This shaft carries the drive for a robot's forearm roll from a belt pulley at the rear to a reducer in front, at up to 4,300 rpm and 8 N m. Take the rear face of its ball bearing as zero. The bearing is 40 x 62 x 12 mm, in a wall with a 54 mm hole ahead of it. The pulley, 40 mm bore and 26 mm long, sits directly behind the bearing. The reducer's input hub has a 40 mm bore from 573 to 609 mm; it's held by its own bearings, so the shaft must float in it. A second shaft, 28 mm in diameter, turns independently through the middle. It needs support from a 25 x 32 x 16 mm needle bearing on its hardened track, between −33 and −8 mm. Both hubs can be broached to suit. Yearly need: 800.

Since another shaft runs through it, this one is a tube. I turn it from 42CrMo4 precision tube with a 30 mm bore, which leaves 1 mm all round the inner shaft, and a 45 mm outside, which passes the 54 mm hole. Over the 585 mm between supports it would whirl near 19,000 rpm, far above its speed.

Both ends are turned to 40 mm. At the rear a circlip holds pulley and bearing against the 45 mm shoulder. At the front the seat is 0.02 mm under size, so the shaft can slide in the reducer's hub.

The rear mouth is bored to 32 mm, 16 mm deep, for the pressed needle bearing. Only 4 mm of wall remains there. The normal key for a 40 mm shaft sinks 5 mm and would break through, so I mill seats for flat 5 x 3 mm keys, 1.9 mm deep.

The part in CadQuery (millimetres):

```python
"""A4 drive shaft."""

import cadquery as cq

PRESS = 0.03  # undersize of the 32 mm seat for the needle bearing
SEAT = 0.01  # interference of a bearing ring: k5 shaft, M6 bore
KEY_FIT = 0.02  # undersize of a keyseat, P9
ARM_FRONT = 400
A4_MOTOR_X = -186
A4_BEARING = (40, 62, 12)
A4_BEARING_X = -138
ADAPTER_LENGTH = 45
A4_HUB = (-10, 26)
A4_SEAT_D = 40
NEEDLE_BEARING = (25, 32, 16)
CIRCLIP = (37.5, 1.75, 2, 47)  # DIN 471: groove, clip, groove's width, outside
KEY, KEY_SUNK, LONG_KEY = (5, 3), 1.9, 16  # DIN 6885-3; the tubes' walls are too thin for a larger key, so their hubs are broached to this one
ARM_PULLEY = (42, 18, 2)  # teeth, their width, the flange's thickness
MOTOR_HUB, DRIVEN_HUB = 20, 6
DRIVEN_LENGTH = sum(ARM_PULLEY[1:]) + DRIVEN_HUB
DRIVEN_X = A4_MOTOR_X + MOTOR_HUB + ARM_PULLEY[2]
A4_TUBE = (45, 30)
A4_SHAFT = (DRIVEN_X - 4.5, ARM_FRONT + ADAPTER_LENGTH + A4_HUB[1] - 2)  # rear and front end, along z
A4_SHOULDER = A4_BEARING_X + A4_BEARING[2]


def make_a4_drive_shaft():
    """The outermost of the three shafts in the forearm. Its z runs forward, and the ball bearing's rear face, the brief's zero, lies at z = -138."""
    rear, front = A4_SHAFT
    rear_seat, front_seat = (A4_SEAT_D + SEAT) / 2, (A4_SEAT_D - 0.02) / 2
    needle_seat = (NEEDLE_BEARING[1] - PRESS) / 2
    profile = [
        (rear_seat, rear),
        (rear_seat, DRIVEN_X - CIRCLIP[2]),
        (CIRCLIP[0] / 2, DRIVEN_X - CIRCLIP[2]),
        (CIRCLIP[0] / 2, DRIVEN_X),
        (rear_seat, DRIVEN_X),
        (rear_seat, A4_SHOULDER),
        (A4_TUBE[0] / 2, A4_SHOULDER),
        (A4_TUBE[0] / 2, front - 36),
        (front_seat, front - 36),
        (front_seat, front),
        (A4_TUBE[1] / 2, front),
        (A4_TUBE[1] / 2, rear + NEEDLE_BEARING[2]),
        (needle_seat, rear + NEEDLE_BEARING[2]),
        (needle_seat, rear),
    ]
    outermost = cq.selectors.RadiusNthSelector(-1)
    shaft = (
        cq.Workplane("XZ")
        .polyline(profile)
        .close()
        .revolve(360, (0, 0), (0, 1))
        .faces("<Z").edges().chamfer(0.5)
        .faces(">Z").edges(outermost).chamfer(1)
        .edges(outermost).edges("<Z").chamfer(0.3)
        .edges(outermost).edges(">Z").chamfer(0.5)
    )
    keyseats = (
        cq.Workplane("YZ")
        .workplane(offset=A4_SEAT_D / 2 - KEY_SUNK)
        .pushPoints([(0, DRIVEN_X + DRIVEN_LENGTH / 2), (0, front - LONG_KEY)])
        .slot2D(LONG_KEY - KEY_FIT, KEY[0] - KEY_FIT, 90)
        .extrude(KEY_SUNK + 1)
    )
    return shaft.cut(keyseats)


result = make_a4_drive_shaft()
```
